Background: each handle of a pair of hose pliers is a sheet-steel channel slipped over the flat tail of an arm. Two of these fasteners, 16.5 mm apart, make the joint rigid.

- Joint: cheek 1.5 mm, tail 4 mm, cheek 1.5 mm, 7.5 mm over the outside before tightening. The tail is 14.5 mm wide.
- Holes follow the fastener, with 0.1 mm of play.
- Worst load on one fastener: 1,700 N across its axis, shared by both cheeks.
- On the side it is fitted from, a spring wire passes 1.6 mm above the cheek.
- No movement in the joint is allowed, and nobody will ever take it apart.
- Four per tool, 200,000 a year.

At 200,000 a year, for a joint that is never opened, a cold-headed rivet is the obvious fastener. It is low-carbon C10C wire, zinc plated, soft enough for its tail to be spun over.

The shank is plain, 4.8 mm in diameter and, once set, 7 mm long. A shoulder would hold the channel open; here the setting force must draw both cheeks tight onto the tail. So the rivet's own tail is spun over 7 mm below the head, the thickness of the closed joint: 1.5 + 4 + 1.5 mm. Spun over at 7.5 mm, the width before tightening, it would leave 0.5 mm of slack. Two shear planes carry 1,700 / (2 × 18.1) = 47 MPa. Each 1.5 mm cheek is pressed at 850 / (1.5 × 4.8) = 118 MPa, which sheet steel stands.

The wire overhead decides the head: 1.3 mm high, so the wire clears it by about 0.3 mm, and 11 mm wide to spread the clamping over thin sheet. The spun tail is 7.2 mm across and 2 mm high.

The model, in CadQuery:

```python
"""Handle rivet."""

import math

import cadquery as cq

sheet = 1.5  # each cheek of the handle
arm_t = 4
joint_t = arm_t + 2 * sheet  # with both cheeks drawn tight onto the tail
set_ratio, set_h = 1.5, 2  # spun tails
handle_rivet = dict(head_d=11, head_h=1.3, steps=[(4.8, joint_t)])
head_rim = 0.4


def shank(steps):
    points, z = [], 0
    for d, length in steps:
        points += [(d / 2, z), (d / 2, z - length)]
        z -= length
    return points


def rivet(head_d, head_h, steps):
    """Domed rivet that hangs from z = 0, with its tail spun over."""
    points = [(head_d / 2, head_rim), (head_d / 2, 0), *shank(steps)]
    r, z = set_ratio * points[-1][0], points[-1][1]
    tail_r = 0.75 * set_h

    rise = head_h - head_rim
    dome_r = ((head_d / 2) ** 2 + rise**2) / (2 * rise)
    half = math.asin(head_d / 2 / dome_r) / 2
    dome_mid = (dome_r * math.sin(half), head_h - dome_r * (1 - math.cos(half)))

    profile = cq.Workplane("XZ").moveTo(0, head_h).threePointArc(dome_mid, points[0])
    for x, y in points[1:]:
        profile = profile.lineTo(x, y)
    return (
        profile.lineTo(r, z)
        .lineTo(r, z - set_h + tail_r)
        .tangentArcPoint((r - tail_r, z - set_h), relative=False)
        .lineTo(0, z - set_h)
        .close()
        .revolve(360, (0, 0), (0, 1))
    )


result = rivet(**handle_rivet)
```
